Keep rain and falling dirt off a lidar on the corner of a port vehicle. The lidar is 120 mm across and 170 mm high, and stands on a level steel shelf 110 mm wide that sticks out from the corner at 45°. Along the shelf its axis is 250 mm from the vehicle. The vehicle's own corner already blocks 90° of the view behind the lidar; the rest must stay open. The lidar's stem goes 28 mm down through the shelf, so a fitter has to lift it by that much and draw it outward without removing the cover. 80 a year.

Only the side toward the vehicle may be shut, so the cover is an L: one upright behind the lidar and one roof above it. It is 5 mm S235, laser-cut, bent once, and welded to the shelf. The upright is as wide as the shelf, 110 mm, and the roof is 160 mm wide.

The upright's inner face is 80 mm from the lidar's axis, 20 mm clear of its body. From the axis it hides 2 × atan(55 / 80) = 69°, which stays inside the 90° that the vehicle blocks anyway.

The roof's underside is 215 mm above the shelf, 45 mm over the lidar. That is enough to lift the 28 mm stem out of its hole and pull the lidar away through the open front. The roof ends 20 mm past the lidar's outer edge, so that drips fall in front of it.

At the sides a roof of the shelf's width falls short: it is 110 mm wide and the lidar 120 mm across, so 5 mm of the lidar stands out on each side, and the roof's side edges drip onto it. The roof is therefore 160 mm wide, 20 mm past the lidar on each side, starting 15 mm in front of the upright's inner face to keep clear of the bend. Its two front corners are rounded to 45 mm, so that it reaches no farther along or across the vehicle than a roof 110 mm wide with square corners. The two rear corners of the wide part, which stand out 25 mm past the upright, are rounded to 15 mm, so that no sharp corner is left at head height. The upright stays 110 mm wide and hides no more of the view.

CAD program (CadQuery, mm):

```python
"""Lidar hood, where it stands on the vehicle: x runs outward along the shelf from the vehicle's corner, and z up from the ground; the shelf's top is at MAST_SHELF, and the lidar's axis at x = MAST_OUT."""

import cadquery as cq

MAST_SHELF = 1385
MAST_TOP = 1605
MAST_OUT = 250
MAST_W = 110
HOOD_W = 160  # the roof's width, 20 past the lidar on each side
MAST_T = 5
EDGE_BREAK = 0.3  # every cut edge is broken so by hand, before coating

BEND_R = 6  # inside radius of the bend

back = MAST_OUT - 65  # the roof's wide part starts here, clear of the bend
wall = MAST_OUT - 85  # the upright's outer face

upright = (
    cq.Workplane("XZ")
    .polyline([
        (back, MAST_TOP),
        (wall, MAST_TOP),
        (wall, MAST_SHELF),
        (wall + MAST_T, MAST_SHELF),
        (wall + MAST_T, MAST_TOP - MAST_T),
        (back, MAST_TOP - MAST_T),
    ])
    .close()
    .extrude(MAST_W / 2, both=True)
    .edges(cq.selectors.NearestToPointSelector((wall + MAST_T, 0, MAST_TOP - MAST_T)))
    .fillet(BEND_R)
    .edges(cq.selectors.NearestToPointSelector((wall, 0, MAST_TOP)))
    .fillet(BEND_R + MAST_T)
)

roof = (
    cq.Workplane("XY", origin=(back, 0, MAST_TOP - MAST_T))
    .box(MAST_OUT + 80 - back, HOOD_W, MAST_T, centered=(False, True, False))
    .edges("|Z and <X")
    .fillet(15)
    .edges("|Z and >X")
    .fillet(45)
)

hood = upright.union(roof)

# the cut edges on both faces of the sheet: not those across its thickness, nor the bend's tangent lines
result = (
    hood.edges()
    .filter(lambda e: abs(e.Length() - MAST_T) > 0.01)
    .filter(lambda e: abs(e.Length() - MAST_W) > 0.01 or e.Center().z < MAST_SHELF + 1)
    .chamfer(EDGE_BREAK)
)
```
